- Job: carries a ring magnet on the end of a motor shaft, so that a sensor board can read the rotor's angle. The motor drives a joint of a walking exoskeleton.
- Datum: the shaft's end shoulder; heights run outward from it.
- Shaft: a plain steel stub 7.97 mm in diameter and 5 mm long, turning at up to 3,520 rpm. It is bored right through at 5.5 mm for the second magnet's rod, which leaves a wall of 1.2 mm.
- Ring magnet: 25 mm outside, 16 mm bore, 3 mm thick, bonded on. Its outer face must stand at 7.5 mm; the board is at 9 mm.
- A second magnet, 4 mm across, stands on the axis from 5 to 7 mm, on a rod 5 mm across that ends at 6 mm. They do not turn with the shaft and must not be touched.
- A fixed brake surrounds the shaft: bore 21 mm, top face at 1 mm. The brake's disc lies 0.5 mm below the datum.
- The ring must come off and go back on without damage, since the brake cannot leave past it.
- 120 a year.

The ring has to run true, sit at a set height and come off for brake service. It also sits between two magnets, so the carrier must be non-magnetic. I turn it from 6061 bar and ream the bore in the same clamping as the magnet's seat, which keeps the two concentric.

The bore is 8 mm, a 0.03 mm slide on the stub. It runs right through and leaves 1.5 mm round the small magnet's rod. The body is 20 mm across, 0.5 mm clear of the brake's bore all round. Its shoulder at 4.5 mm puts the magnet's face at 7.5. A 15.96 mm spigot centres the ring and stops 0.5 mm below that face.

An M3 set screw holds the carrier. Its thread spans 1 to 4 mm in height: just above the brake's face, where a key can reach it, and 0.5 mm below the magnet's seat. The 6 mm wall gives it a full thread.

An ordinary steel screw won't do here. Its point would raise a burr on the stub, and with only 0.015 mm of play a side the carrier would then jam when it has to come off; its steel would also disturb the ring's field. So I use an M3 x 6 of austenitic stainless steel, which is barely magnetic, with a brass tip, which is softer than the stub and flattens instead of marking it.

It must also be set gently, as the stub's wall is 1.2 mm and the rod runs 0.25 mm inside it. I allow 0.3 N m. That presses with about 500 N and, taking the stub as a free ring, bends its wall to about 420 MPa. Three times that torque would bring some 1,260 MPa and could crush the stub onto the rod. Low-strength threadlocker goes on the screw's outer threads only, as any that is pushed through into the bore would glue the carrier to the stub.

The model, in CadQuery:

```python
"""Magnet carrier. z runs outward along the shaft; the datum, the shaft's end shoulder, is at z = 59."""

import cadquery as cq

MAGNET_Z = (63.5, 66.5)
MAGNET_BORE = 16
CARRIER_Z, CARRIER_D, CARRIER_BORE, CARRIER_SCREW_Z = (59, 66), 20, 8, 61.5  # the ring's carrier comes off ahead of the brake

r, seat, hole, (z0, z1) = CARRIER_D / 2, MAGNET_BORE / 2 - 0.02, CARRIER_BORE / 2, CARRIER_Z

# Corners (r, z) revolved about z.
carrier = (
    cq.Workplane("XZ")
    .polyline([(hole, z0), (r, z0), (r, MAGNET_Z[0]), (seat, MAGNET_Z[0]), (seat, z1 - 0.4), (seat - 0.4, z1), (hole, z1)])
    .close()
    .revolve(360, (0, 0, 0), (0, 1, 0))
)
screw = cq.Workplane("XZ", origin=(0, 0, CARRIER_SCREW_Z)).circle(3 / 2).extrude(r)  # thread M3 for a set screw of austenitic stainless steel with a brass tip

result = carrier.cut(screw)
```
